One wall of a welding positioner's column also carries its electrics. Positions are given along the wall from its middle, then up from the floor, in mm. The wall is welded between plates 600 apart, from a foot at 140 up to 2,540. Outside it takes a 45 kg cabinet on M8 at 44 ± 200, 935 ± 262; a 116 air outlet at 104, 1,173 with M5 at ± 52.5; a cable gland's nut, 23 over its corners, at −8, 1,155; two M8 insulators at 170, 385 and 465; a nameplate on M6 at ±110, 1,936 ± 358; and a cable-entry plate centred on −135, 327 with M6 at ±105, ±68. Inside, two resistors need M5 at −95 and 50, 2,070 ± 175.5. An M10 bolt passes at 276, 2,527.5. 30 a year.

Nearly everything on this wall is screwed from one side, and nuts inside the column would be hard to reach. So the wall itself is threaded. At 10 mm thick it gives M8 screws up to 1.25 diameters of thread; the cabinet's 45 kg puts only about 110 N on each of its four.

It is laser-cut from S355 as a 600 × 2,400 mm rectangle, with the large openings cut in the same pass, then drilled and tapped. The cable entry is 170 × 112 mm with 10 mm corners, which leaves 20 mm beside and 12 mm above and below to the entry plate's screw centres. The gland's hole is 28 mm, so that its nut sits inside the wall's thickness with room round the corners.

The bottom and both sides are welded. Of the outline, only the top edge stays open to a hand. To break that edge alone would miss the rim of the cable entry, where hands and cables pass whenever the entry plate is off: the laser's sharp edge would stay. So the top edge and the entry's rim are both broken by 0.5 mm on both faces, before the wall is welded in. At the faces that still leaves 19.5 and 11.5 mm from the rim to the entry plate's screw centres.

The model, in CadQuery:

```python
"""Cabinet side plate."""

import cadquery as cq

CLEAR = {5: 5.5, 6: 6.6, 8: 9.0, 10: 11.0, 12: 13.5, 14: 15.5, 16: 17.5, 20: 22.0}
EDGE_BREAK = 0.5  # on the cut edges of plates that a hand meets


def four(x, y, about=(0, 0)):
    return [(about[0] + i * x, about[1] + j * y) for i, j in ((-1, -1), (1, -1), (1, 1), (-1, 1))]


RISER_H = 115
FOOT_T = 25
FOOT_TOP = RISER_H + FOOT_T
TOP = 2540
HALF_DEPTH = 320
PLATE_T = 20
INSIDE_X = HALF_DEPTH - PLATE_T
SIDE_T = 10
TOP_T = 25
NAME_Z = 1936
NAME_SCREWS = four(110, 358)
ENTRY_AT = (-135, 327)
ENTRY_HOLE = (170, 112)
ENTRY_SCREWS = four(105, 68)
LOCK_BOLT_X = 276
CAB_X = 44
CAB_Z = 935
CAB_SCREWS = four(200, 262)
FAN_HOLE = 116
FAN_SCREWS = four(52.5, 52.5)  # those of a 120 mm fan
VENT_AT = (60, 238)  # the air leaves at the top, through the cabinet's back into the column
BACK_GLAND_AT, BACK_GLAND_WAY = (-52, 220), 28  # for the braking resistors
RESISTOR, RESISTORS = (60, 335, 30), [(-95, 2070), (50, 2070)]  # high on this wall's inner face
BAR_AT = (135, 425)
BAR_SCREWS = [(35, -40), (35, 40)]


def ears(at, size):
    """The two screws above and below a device."""
    return [(at[0], at[1] + way * (size[1] / 2 + 8)) for way in (-1, 1)]


def moved(points, by):
    return [(x + by[0], y + by[1]) for x, y in points]


RESISTOR_SCREWS = [p for at in RESISTORS for p in ears(at, RESISTOR)]
SIDE_HOLES = moved(NAME_SCREWS, (0, NAME_Z)) + moved(ENTRY_SCREWS, ENTRY_AT)
CABINET_HOLES = moved(CAB_SCREWS, (CAB_X, CAB_Z)) + moved(BAR_SCREWS, BAR_AT)
VENT_SCREWS = moved(FAN_SCREWS, VENT_AT)
COLUMN_VENT_SCREWS = moved(VENT_SCREWS, (CAB_X, CAB_Z))


def side_wall():
    """The top edge and the cable entry's rim meet a hand and are broken here; the outline's other edges are welded."""
    entry = (
        cq.Workplane("XY")
        .box(*ENTRY_HOLE, SIDE_T, centered=(True, True, False))
        .edges("|Z")
        .fillet(10)
        .translate((*ENTRY_AT, 0))
    )
    x, y = ENTRY_AT
    w, h = ENTRY_HOLE
    rim = cq.selectors.BoxSelector((x - w / 2 - 1, y - h / 2 - 1, -1), (x + w / 2 + 1, y + h / 2 + 1, SIDE_T + 1))
    return (
        cq.Workplane("XY")
        .box(2 * INSIDE_X, TOP - FOOT_TOP, SIDE_T, centered=(True, False, False))
        .translate((0, FOOT_TOP, 0))
        .edges("|X and >Y")
        .chamfer(EDGE_BREAK)
        .cut(entry)
        .faces("<Z or >Z")
        .edges(rim)
        .chamfer(EDGE_BREAK)
    )


result = (
    side_wall()
    .pushPoints(SIDE_HOLES)
    .circle(6 / 2)
    .cutThruAll()
    .pushPoints(CABINET_HOLES)
    .circle(8 / 2)
    .cutThruAll()
    .pushPoints(COLUMN_VENT_SCREWS + RESISTOR_SCREWS)
    .circle(5 / 2)
    .cutThruAll()
    .pushPoints(moved([VENT_AT], (CAB_X, CAB_Z)))
    .circle(FAN_HOLE / 2)
    .cutThruAll()
    .pushPoints(moved([BACK_GLAND_AT], (CAB_X, CAB_Z)))
    .circle(BACK_GLAND_WAY / 2)
    .cutThruAll()
    .pushPoints([(LOCK_BOLT_X, TOP - TOP_T / 2)])
    .circle(CLEAR[10] / 2)
    .cutThruAll()
)
```
